One hand, usually in a welding glove, carries the whole carriage by this grip: 10 kg with the torch on, so about 100 N plus jerks.

The grip covers a level metal bar that stands out from an upright post. From the post's face, the first 24 mm are a cast boss that tapers from 25.4 to 24.6 mm. Then follows a plain round bar of 25.4 mm, up to 128 mm, with a 1 mm chamfer at its end. The free end has a drilled hole in it and must be covered.

The grip must not turn or creep off in use, yet a worn one should be replaceable in the rental depot. It lives outdoors, near heat and sparks. 400 a year.

The grip is a moulded EPDM sleeve, since that rubber stands weather and warmth. Its bore is 24.6 mm, 0.8 mm or 3% smaller than the bar. It therefore grips the bar along 104 mm without glue, and can be cut off and replaced.

The outside is 36 mm, which a gloved hand closes round, and the wall is 5.7 mm. The sleeve is 138 mm long. Its bore is 133 mm deep, so it covers the bar's end with 5 mm of rubber and a little room inside. The closed end is rounded to 11 mm.

Eight flutes, 1 mm deep, run along the sleeve and stop the glove from slipping round it. The mould parts along two of the crests between them, so the flutes need no side cores. Three shallow ring grooves run round the ends.

CAD program (FreeCAD, mm):

```python
"""Handle grip. A fluted sleeve with a round end, 3% tight on the core."""

import FreeCAD as App
import Part
from FreeCAD import Vector

GRIP_D, GRIP_L, GRIP_END_R, GRIP_FLUTES, FLUTE_R, FLUTE_DEPTH, FLUTE_IN = 36, 138, 11, 8, 7, 1, 13
GRIP_RINGS, GRIP_RING_R = [(18.2, 6), (18.2, 127), (17.3, 131.5)], 0.9  # grooves round its ends: radius, distance from the post
CORE_D = 25.4
CORE_BOSS_L = 24
CORE_L = 104


def rounded_outline(corners):
    """A polygon in the XZ plane through (x, z) or (x, z, corner radius); rounded corners are square."""
    points = [Vector(c[0], 0, c[1]) for c in corners]
    arcs, ends = [], []
    for i, (x, z, *radius) in enumerate(corners):
        p = points[i]
        if radius:
            r = radius[0]
            back = (points[i - 1] - p).normalize()
            ahead = (points[(i + 1) % len(points)] - p).normalize()
            inward = back + ahead
            middle = p + inward * (r * (1 - 0.5 ** 0.5))
            start, end = p + back * r, p + ahead * r
            arcs.append(Part.Arc(start, middle, end).toShape())
            ends.append((start, end))
        else:
            arcs.append(None)
            ends.append((p, p))
    edges = []
    for i, arc in enumerate(arcs):
        edges.append(Part.LineSegment(ends[i - 1][1], ends[i][0]).toShape())
        if arc:
            edges.append(arc)
    return Part.Face(Part.Wire(edges))


GRIP_BORE, GRIP_BORE_L, GRIP_BORE_R = CORE_D - 0.8, CORE_BOSS_L + CORE_L + 5, 5

section = [(GRIP_BORE / 2, 0), (GRIP_D / 2, 0, 4), (GRIP_D / 2, GRIP_L, GRIP_END_R), (0, GRIP_L), (0, GRIP_BORE_L),
           (GRIP_BORE / 2, GRIP_BORE_L, GRIP_BORE_R)]
flute = rounded_outline([(0, FLUTE_IN - 4), (FLUTE_R, FLUTE_IN - 4, FLUTE_R - 0.1), (FLUTE_R, GRIP_L - FLUTE_IN + 4, FLUTE_R - 0.1),
                         (0, GRIP_L - FLUTE_IN + 4)])
origin, axis = Vector(0, 0, 0), Vector(0, 0, 1)
cutter = flute.revolve(origin, axis, 360)
cutter = cutter.translated(Vector(GRIP_D / 2 + FLUTE_R - FLUTE_DEPTH, 0, 0))

grip = rounded_outline(section).revolve(origin, axis, 360)
for i in range(GRIP_FLUTES):
    grip = grip.cut(cutter.rotated(origin, axis, (i + 0.5) * 360 / GRIP_FLUTES))
for radius, z in GRIP_RINGS:
    grip = grip.cut(Part.makeTorus(radius, GRIP_RING_R, Vector(0, 0, z)))

result = grip
Part.show(result)
```
